We need the piece that fixes a delivery robot's wheel motor to its suspension arm, 4,000 a year. The motor's dead shaft is 16 mm in diameter with two level flats 14 mm apart, and its upper flat lies against the flat underside of the arm, which is 28 mm wide along the shaft, 16 mm thick, and has two upright 6.6 mm holes, 15 mm either side of the shaft's axis. The shaft must not turn under 12 Nm of motor torque or work loose under a wheel load of up to 440 N acting 42 mm outboard, and the piece moves up and down through a chassis opening 50 mm along the shaft and 62 mm across it.

The flats have to carry the torque, so the clamp must press on them and not bottom on the arm. I mill a notch 13.6 mm deep for the 14 mm shaft, which leaves a 0.4 mm gap to the arm when the screws start to pull. The notch is 16.1 mm wide, so it also centres the shaft.

Each flat is 7.75 mm wide. Before the shaft can rock, 12 Nm must overcome the clamping force times that width: 12 / 0.00775 = 1,550 N. The wheel load, which tries to tilt the shaft, asks for 440 × 42 / 14 = 1,320 N more over half the arm's width. Two M6 screws tightened to 5 Nm pull with some 4,200 N each, together nearly three times the sum of 2,870 N. They must not be tightened further: each pulls 11.1 mm outside the flat's edge and bends the 7.4 mm floor under the notch, with 4,200 × 11.1 / (28 × 7.4² / 6) = 180 N/mm² against a yield of about 275. The 10 Nm usual for M6 would double that and bend the clamp for good.

The block is 6061-T6, 28 × 44 × 21 mm. It matches the arm's width and, at rest, leaves 9 mm or more to the opening all round. Under the notch 7.4 mm remain. The M6 threads go right through, and 30 mm screws through the 16 mm arm engage 13.6 mm, over two diameters, which suits aluminium. Outline, notch and threads are cut from above; then the underside is faced.

The model, in FreeCAD:

```python
"""Axle clamp. Draws the flats of the 16 mm motor shaft up against the arm."""

import FreeCAD as App
import Part
from FreeCAD import Vector

Z = Vector(0, 0, 1)
SIDES = (1, -1)
SHAFT_D = 16
SHAFT_FLATS = 14
ARM_W = 28
AXLE_CLAMP_L, AXLE_CLAMP_H, AXLE_SCREW_PITCH, AXLE_NIP = 44, 21, 30, 0.4


def block(xs, ys, zs):
    return Part.makeBox(xs[1] - xs[0], ys[1] - ys[0], zs[1] - zs[0], Vector(xs[0], ys[0], zs[0]))


def rods(points, way, d, length):
    return [Part.makeCylinder(d / 2, length, Vector(*p), way) for p in points]


part = block((-ARM_W / 2, ARM_W / 2), (-AXLE_CLAMP_L / 2, AXLE_CLAMP_L / 2), (-AXLE_CLAMP_H, 0))
part = part.makeFillet(3, [e for e in part.Edges if e.BoundBox.ZLength > AXLE_CLAMP_H / 2])
part = part.cut(block((-ARM_W, ARM_W), (-SHAFT_D / 2 - 0.05, SHAFT_D / 2 + 0.05), (AXLE_NIP - SHAFT_FLATS, 0)))
part = part.cut(rods([(0, s * AXLE_SCREW_PITCH / 2, 0) for s in SIDES], -Z, 6, AXLE_CLAMP_H))

result = part.removeSplitter()
Part.show(result)
```
